Each row of a planter has a steel housing with a removable side panel, and three of these posts hold the panel off the housing's backbone plate. The panel's inner face lies 88.3 mm from the plate, which is 4.76 mm structural steel. The panel is 1.9 mm thick and has a 5.5 mm hole at each post. With the chute that hangs on it, it weighs about 2.5 kg. It comes off for service, in mud and wet, and the plate's far side must stay free of screw heads at the posts. 240 posts are needed a year.

This is a spacer that stays on the plate when the panel comes off, so it is welded at one end and tapped at the other. That leaves nothing on the plate's far side. S235 round bar welds readily to the plate and takes the housing's powder coat.

The bar is 12.7 mm in diameter and sawn to 88.3 mm, the full gap. If one post took the whole 25 N at its tip, the bending moment would be 2.2 N m. With a section modulus of 201 mm³ that is 11 MPa, so strength doesn't set the diameter. The thread does more: M5 suits the panel's 5.5 mm holes and leaves 3.8 mm of wall round it.

The thread is 12 mm deep, and the drilled hole runs 2.4 mm further to give the tap room. No turning is needed.

CAD program (CadQuery, mm):

```python
"""Panel post. z = 0 is the tapped end, against the panel; the far end is welded to the plate."""

from math import radians, tan
import cadquery as cq

SKIN = 1.9
PLATE = 4.76
PITCH = {3: 0.5, 4: 0.7, 5: 0.8, 6: 1, 8: 1.25, 10: 1.5, 12: 1.75, 16: 2}
HOUSING_LEFT, HOUSING_RIGHT = 62, 157
WALL_X = HOUSING_RIGHT - PLATE
BAND_W = WALL_X - HOUSING_LEFT - SKIN
POST_D = 12.7


def blind_hole(d, depth):
    """A drilled hole with the point of a 118 degree drill."""
    return (
        cq.Workplane("XZ")
        .polyline([(0, 0), (d / 2, 0), (d / 2, depth), (0, depth + d / 2 / tan(radians(59)))])
        .close()
        .revolve(360, (0, 0, 0), (0, 1, 0))
    )


def blind_thread(d, depth):
    bore = cq.Workplane("XY").circle(d / 2).extrude(depth)
    return blind_hole(d - PITCH[d], depth + 3 * PITCH[d]).union(bore)


result = (
    cq.Workplane("XY")
    .circle(POST_D / 2)
    .extrude(BAND_W)
    .cut(blind_thread(5, 12))
)
```
